A skin closes the right flank of a driverless vehicle above its wheels. Its outer face lies at y 295 from the centreline; it spans x -518 to 518 from mid-length and z 205 to 372 from the floor, where the deck begins and, behind x 274, the cabinet. The lower skin's face is set in to y 275 as far back as x 382, then slopes out to y 295 at x 432; from x 370 back, its top edge lies at z 204.5. The ledge between the two skins must be closed. Ahead of x -274 a scanner looks out below z 205. M4 threads wait in posts at x ±508, z 236 and 339, and in two lugs at x ±160, y 282, whose undersides lie at z 207 and are reached from below. Behind the panel's top edge, the chassis's top plate ends at y 292.2. People lean on it, and it mustn't drum on rough floors. 50 are needed each year.

A flat panel over a metre long and fixed only at its ends would drum. The ledge gives me the cure: I fold the lower edge inwards, which closes the gap as far as the fold runs and stiffens the panel, and screw the fold to the two lugs from below, where the screws don't show. Whoever leans on the panel presses its top edge against the top plate, 0.8 mm behind it.

The fold runs from x -270 to 432 and reaches in to y 276, 1 mm off the lower skin. It stops behind the scanner's opening, and at the rear where the lower skin has come out. If it ended at x 376, before the lower skin's slope, the ledge would stay open from there to x 427, up to 18 mm wide, which lets a finger in. From x 370 back, the fold passes 0.5 mm above the lower skin's top edge. Small reliefs, 2 mm wide and 5 mm high, let the bend end without tearing the flat parts beside it.

It is 2 mm DC01, laser-cut, bent once and powder coated. At each end two 4.5 mm holes meet the posts' threads. Half a millimetre is left free at the top and at both ends. The cabinet's side and the skins at the ends leave as much again, for a 1 mm seam; the deck doesn't, so the gap under it is 0.5 mm.

The part in OpenSCAD (millimetres):

```openscad
// Right upper side.

$fn = 96;

HALF_W = 295; // over the side skins
SEAM_X = 518; // between side skins and noses
SEAM = 1; // gap between two skins
SKIN = 2;
BEND_R = 2;
WAIST_Y = 275; // the lower sides are set in
JOG_X = [382, 432];
SLOT_Z = [143, 205]; // the scanners look out between these heights
SLOT_END_X = -274;
DECK_Z = 380;
DECK_T = 8;
SKIN_SCREW_Z = [236, 339];
SKIN_SCREW_OFF = 10; // each side of the seam
WALL_T = 6;
TOP_Z = DECK_Z - DECK_T;
WALL_Y = WAIST_Y - SKIN - WALL_T;
PANEL_LUG = [20, 18, 10];
PANEL_LUG_X = [-160, 160]; // the upper sides are screwed to these from below, so that they don't drum
PANEL_LUG_Y = WALL_Y + WALL_T + PANEL_LUG[1] / 2;
CLEAR_4 = 4.5; // clearance hole for M4

x0 = SLOT_END_X + 4;
x1 = JOG_X[1]; // the fold ends where the lower side has come out
top = TOP_Z - SEAM / 2;
end_x = SEAM_X - SEAM / 2;
eps = 0.01;

// A box between two values on each axis.
module block(x, y, z) {
    translate([x[0], y[0], z[0]])
        cube([x[1] - x[0], y[1] - y[0], z[1] - z[0]]);
}

function arc(c, r, from, to, n = 24) =
    [for (i = [0:n]) let (a = from + (to - from) * i / n) c + r * [cos(a), sin(a)]];

// The section of the skin with its bottom edge folded inwards, in y and z.
module fold_section() {
    r = BEND_R + SKIN;
    c = [HALF_W - r, SLOT_Z[1] + r];
    polygon(concat(
        [[HALF_W, top]],
        arc(c, r, 0, -90),
        [[WAIST_Y + 1, SLOT_Z[1]], [WAIST_Y + 1, SLOT_Z[1] + SKIN]],
        arc(c, BEND_R, -90, 0),
        [[HALF_W - SKIN, top]]
    ));
}

module right_upper_side() {
    difference() {
        union() {
            translate([x0, 0, 0])
                rotate([90, 0, 90])
                    linear_extrude(x1 - x0)
                        fold_section();

            difference() {
                block([-end_x, end_x], [HALF_W - SKIN, HALF_W], [SLOT_Z[1], top]);
                // room for the fold, with a bend relief at each end
                block([x0 - SKIN, x1 + SKIN],
                      [HALF_W - SKIN - eps, HALF_W + eps],
                      [SLOT_Z[1] - eps, SLOT_Z[1] + SKIN + BEND_R + 1]);
            }
        }

        // screws along the seams
        for (s = [-1, 1], z = SKIN_SCREW_Z)
            translate([s * (SEAM_X - SKIN_SCREW_OFF), HALF_W - SKIN - eps, z])
                rotate([-90, 0, 0])
                    cylinder(d = CLEAR_4, h = SKIN + 2 * eps);

        // screws into the lugs
        for (x = PANEL_LUG_X)
            translate([x, PANEL_LUG_Y, SLOT_Z[1] - eps])
                cylinder(d = CLEAR_4, h = SKIN + 2 * eps);
    }
}

right_upper_side();
```
